The front axle of a small robot rocks about a lengthwise hinge. This part holds the hinge's two bearings under the deck. Datum: the hinge axis, with lengths measured forward from the part's rear face.

The deck's underside lies 12.5 mm above the axis. It has clearance holes for M4 × 10 screws, which come from above through 2 mm sheet, at 26 and 54 mm to each side, 5 and 14 mm forward. The part should also stiffen the deck's edge over that width. There is 20 mm of room along the axis.

The bearings are 8 × 19 × 6 mm with flanges 22 × 1.5 mm, one at each end, flanges outside. The front one locates the axle. The rear one must be free to slide, since a nut clamps the inner rings. They carry 175 N and 131 N, in opposite directions.

A 6 mm pin on the axle enters from the front, 17 mm to the left of the axis, looking forward. It has to stop the rocking at 6 to 7° each way. Build 2,000 a year.

Two bearings only 19 mm apart over their seats must be in line, so one bore runs right through and is reamed in one set-up. The part is milled from 6061-T6 bar, which holds the press fit and the M4 threads.

The bore is 18.98 mm, a press fit for the front bearing. The first 6 mm from the rear are opened to 19.03 mm, so the rear bearing slides when the nut is tightened.

The block is 120 mm wide, to take the outer screws and stiffen the deck, 25 mm high and 19 mm long. That leaves 3 mm of metal above and below the bore. The threads are 10 mm deep, and the screws use 8 mm of them.

For the stop I use the wall of a 10 mm hole round the 6 mm pin. The pin has 2 mm of play at 17 mm from the axis: 2 / 17 = 0.118 rad, or 6.7° each way. No separate stop is needed. The mouths of bore and hole have 0.5 mm chamfers.

The model, in CadQuery:

```python
"""Pivot housing: z runs forward along the hinge axis from the rear face, y is up and x to the left."""

import cadquery as cq

SIDES = (-1, 1)
PITCH = {2.5: 0.45, 3: 0.5, 4: 0.7, 6: 1}
LEAD = 0.5  # lead-in chamfers


def both(*points):
    """Each point, left and right of the centre line."""
    return [(side * x, y) for x, y in points for side in SIDES]


BLOCK_L = 120  # takes the outer screws, and stiffens the deck
HOUSING = (BLOCK_L, 25, 19)  # across, high, along the pivot
PIVOT_DROP = 12.5  # below the decks
BEARING_D = 19
BEARING_W = 6
BEARING_SEAT = BEARING_D - 0.02  # N7: the front bearing locates the axle
FLOATING_SEAT = BEARING_D + 0.03
BLOCK_SCREW_X, BLOCK_THREAD = (26, 54), 10
HOUSING_SCREWS = both(*[(x, along) for x in BLOCK_SCREW_X for along in (5, HOUSING[2] - 5)])
STOP_X = 17
STOP_HOLE_D = 10


def tapped(points, d, depth):
    """Blind tapped holes from the points along the workplane's normal, with the tap drill's run-out."""
    thread = points.circle(d / 2).extrude(depth)
    drill = points.circle((d - PITCH[d]) / 2).extrude(depth + 4 * PITCH[d])
    return thread.union(drill)


block = (
    cq.Workplane("XY")
    .box(*HOUSING, centered=(True, True, False))
    .translate((0, PIVOT_DROP - HOUSING[1] / 2, 0))
    .cut(cq.Workplane("XY").circle(BEARING_SEAT / 2).extrude(HOUSING[2]))
    .cut(cq.Workplane("XY").circle(FLOATING_SEAT / 2).extrude(BEARING_W))
    .cut(cq.Workplane("XY").center(STOP_X, 0).circle(STOP_HOLE_D / 2).extrude(HOUSING[2]))
)
block = block.faces("<Z or >Z").edges("%CIRCLE").chamfer(LEAD)

screws = cq.Workplane("XZ", origin=(0, PIVOT_DROP, 0)).pushPoints(HOUSING_SCREWS)
result = block.cut(tapped(screws, 4, BLOCK_THREAD))
```
